Inside a drone's canopy, a satellite receiver and a compass sit above the flight controller, whose electronics disturb the receiver. This part carries both and should screen the receiver from below. Datum: the centre of the four supports, in mm.

- Supports: M3 standoffs at (±32, ±27), screwed from above.
- Satellite receiver: 36 × 30, 18 g, taped on with its centre at x = 4. Its data lead leaves toward −x and goes down to the controller at x = −31, y = 0.
- Compass: on two nylon M3 standoffs at (30, ±9), screwed from below. Nothing magnetic may be near it.
- The canopy's walls leave x from −41 to 50 and y within ±41.
- Dry, with vibration from the rotors.
- Yearly need: 12.

Screening asks for metal and the compass forbids magnetic steel. Aluminium suits both and is light: 6061-T6 sheet, 2 mm thick and laser-cut.

The plate is 74 × 64 mm. That puts each support 5 mm from two edges, with a 5 mm corner radius round the same centre, so 3.3 mm of metal remains outside every hole. It also covers the whole receiver and stays inside the canopy.

The receiver's lead has to get down at x = −31. A notch from the −x edge, 17 mm deep and 24 mm wide, lets it pass. Being open at the side, it takes the lead with its plug already on, and the deck can be lifted away from it. The notch ends at x = −20, which is 6 mm short of the receiver, so the screen beneath it stays whole.

Six 3.4 mm holes take the four supports and the compass's two standoffs.

The model, in FreeCAD:

```python
"""Receiver deck. Carries the compass and the satellite receiver, which it screens from the flight controller."""

import FreeCAD as App
import Part
from FreeCAD import Vector

M3_CLEAR = 3.4
SHEET = 2
DECK = (74, 64)
DECK_POSTS = (64, 54)
DECK_NOTCH = (17, 24)
COMPASS_X = 30
COMPASS_HOLES = 18


def grid(width, depth, x=0, y=0):
    return [(x + i * width / 2, y + j * depth / 2) for j in (-1, 1) for i in (-1, 1)]


def rounded_plate(width, depth, radius, x=0, y=0):
    plate = Part.makeBox(width, depth, SHEET, Vector(x - width / 2, y - depth / 2, 0))
    uprights = [e for e in plate.Edges if abs(e.CenterOfMass.z - SHEET / 2) < 1e-6]
    return plate.makeFillet(radius, uprights)


COMPASS_POSTS = [(COMPASS_X, side * COMPASS_HOLES / 2) for side in (-1, 1)]

deck = rounded_plate(*DECK, 5)
deck = deck.cut(rounded_plate(2 * DECK_NOTCH[0], DECK_NOTCH[1], 5, x=-DECK[0] / 2))
for x, y in grid(*DECK_POSTS) + COMPASS_POSTS:
    deck = deck.cut(Part.makeCylinder(M3_CLEAR / 2, SHEET + 2, Vector(x, y, -1)))

result = deck
Part.show(result)
```
